This is the head of a lifting screw, from which a pipe stand's beam hangs on two level pins, one to each side.

Datum is where the screw's axis crosses the pins' axis. From below comes the screw's 28.03 mm spigot, 40 mm long, with a 6 mm cross hole at datum height, square to the pins. It rises from a collar 20 mm below datum, with a 1 mm root radius. The beam's plates are 6 mm thick and 106 mm apart inside and rock on the pins' 23.96 mm journals. Each journal ends in a shoulder 42.5 mm from datum, followed by M16 thread to 18.5 mm. The pins must stay tight while the beam rocks.

With the jack down, the nut's top stops you 20 mm below datum. A web in the tilted beam comes to 24 mm above it.

Each jack carries 8.9 kN, plus 890 N along the pins, 233 mm above datum. 1,200 a year.

The push along the pins loads one more than the other: 4.45 kN + 890 N × 233 mm / 112 mm = 6.3 kN. That bends the eye across the spigot's hole, where only two 6 mm walls are left: 6.3 kN × 56 mm / 3,060 mm³ = 115 MPa. I use S355 for it.

Square bar, 40 mm, gives flat faces to sit on the collar and nut, and passes 4 mm under the web. Sawn 105 mm long, it has 0.5 mm of play at each beam plate.

The 28 mm hole goes right through, so the spigot is pressed in over the full 40 mm, 0.03 mm tight. A 6 mm cross hole takes a pin that locks it. The hole's lower mouth is chamfered 1.5 mm to clear the spigot's root radius.

Each end has a 24 mm seat, 10 mm deep, and an M16 thread beyond. The pin's shoulder tightens on the bottom of the seat, so the journal is held firmly while the plates stay free to rock. Their rubbing could still unscrew the pin in time, so its thread goes in with thread locker.

The model, in build123d:

```python
"""Screw eye."""

from build123d import *

EDGE = 0.5
SPIGOT_D = 28
SOCKET_EDGE = 1.5
SLEEVE_PIN = 6
BEAM_GAP = 106
PIVOT_D = 24
PIVOT_THREAD = 16
EYE = 40
EYE_L, EYE_R = BEAM_GAP - 1, 2
PIVOT_SEAT = 10
SIDES = (-1, 1)


def rod(d, z0, z1, mode=Mode.ADD):
    """A round length on the z axis of the part in hand."""
    add(Solid.make_cylinder(d / 2, z1 - z0, Plane.XY.offset(z0)), mode=mode)


def mouth(d, z, way, edge):
    """Chamfers the mouth of a bore on the z axis, which opens up (1) or down (-1)."""
    add(Solid.make_cone(d / 2 + edge, d / 2, edge, Plane((0, 0, z), (1, 1, 0), (0, 0, -way))), mode=Mode.SUBTRACT)


with BuildPart() as eye:
    with BuildSketch(Plane.XZ):
        RectangleRounded(EYE, EYE, EYE_R)
        Circle(PIVOT_THREAD / 2, mode=Mode.SUBTRACT)  # M16 from both ends
    extrude(amount=EYE_L / 2, both=True)
    with Locations(*[Plane((0, s * EYE_L / 2, 0), z_dir=(0, s, 0)) for s in SIDES]):  # seats of the beam pins
        rod(PIVOT_D, -PIVOT_SEAT, 0, Mode.SUBTRACT)
        mouth(PIVOT_D, 0, 1, EDGE)
    Hole(SPIGOT_D / 2)
    mouth(SPIGOT_D, -EYE / 2, -1, SOCKET_EDGE)
    Cylinder(SLEEVE_PIN / 2, EYE, rotation=(0, 90, 0), mode=Mode.SUBTRACT)

result = eye.part
```
